- Two of these hold up one side of an ion pump's DN100 flange above a frame rail, and each also anchors one stud of the flange's metal seal.
- Datum: the rail's top face. The flange's underside is 19.8 mm above it.
- The stud is stainless M8, with a hexagon socket in its lower end. It comes down through the flange and ends 11.5 mm above the rail.
- The rail is 6.35 mm thick, with a 9 mm hole on the same axis, 6.7 mm from the rail's inner edge. An M8 x 16 bolt with a 1.6 mm washer comes up through it.
- The stud's sealing force must not pass into the rail. The stud must be removable downward while the pump stays in place.
- Weight to carry: about 200 N each, an estimate.
- Air side, baked at 150 °C.
- Yearly need: 80.

The spacer must be a prop and a nut at once. If the stud ran on to a nut under the rail, tightening the seal would squeeze the rail too. So the stud ends in the spacer's own thread, and its pull closes between flange and spacer. A separate bolt from below holds the spacer to the rail.

It is 13 mm hexagon bar in C360 brass, drilled, tapped and parted off at 19.8 mm. Brass does not gall on a stainless stud that is baked and later undone.

The M8 thread runs right through. The stud takes the upper 8.3 mm, more than the 6.8 mm of a standard nut, and the bolt the lower 8 mm, with about 3.4 mm between their ends. With the bolt out, a key reaches the stud's socket through the bore and draws the stud down.

The hexagon takes a spanner. With a flat toward the rail's inner edge it stays 0.2 mm inside that edge; a larger one would overhang.

The model, in OpenSCAD:

```openscad
// Rail spacer. It is the nut of its flange stud; a bolt of its own holds it to the rail. With that bolt out, a key draws the stud down through it.

$fn = 96;

FRAME_H = 858;
FRAME_Z = 30;
FRAME_TOP = FRAME_Z + FRAME_H;
SPACER_FLATS = 13;
CF100_THICK = 20;
CF100_BOLT = 8;
KNIFE_DEPTH = 0.65;
GASKET_T = 2;
GAP = GASKET_T - 2 * KNIFE_DEPTH;  // between two bolted faces, before the knives bite into the copper
VALVE_Z = 966;
VALVE_HALF = 37.5;
PUMP_FACE = VALVE_Z - VALVE_HALF - GAP;
PUMP_SEAT = PUMP_FACE - CF100_THICK;
SPACER_L = PUMP_SEAT - FRAME_TOP;
eps = 0.01;

module hexagon(flats, length) {
    cylinder(h = length, d = flats / cos(30), $fn = 6);
}

difference() {
    hexagon(SPACER_FLATS, SPACER_L);
    translate([0, 0, -eps])
        cylinder(h = SPACER_L + 2 * eps, d = CF100_BOLT);
}
```
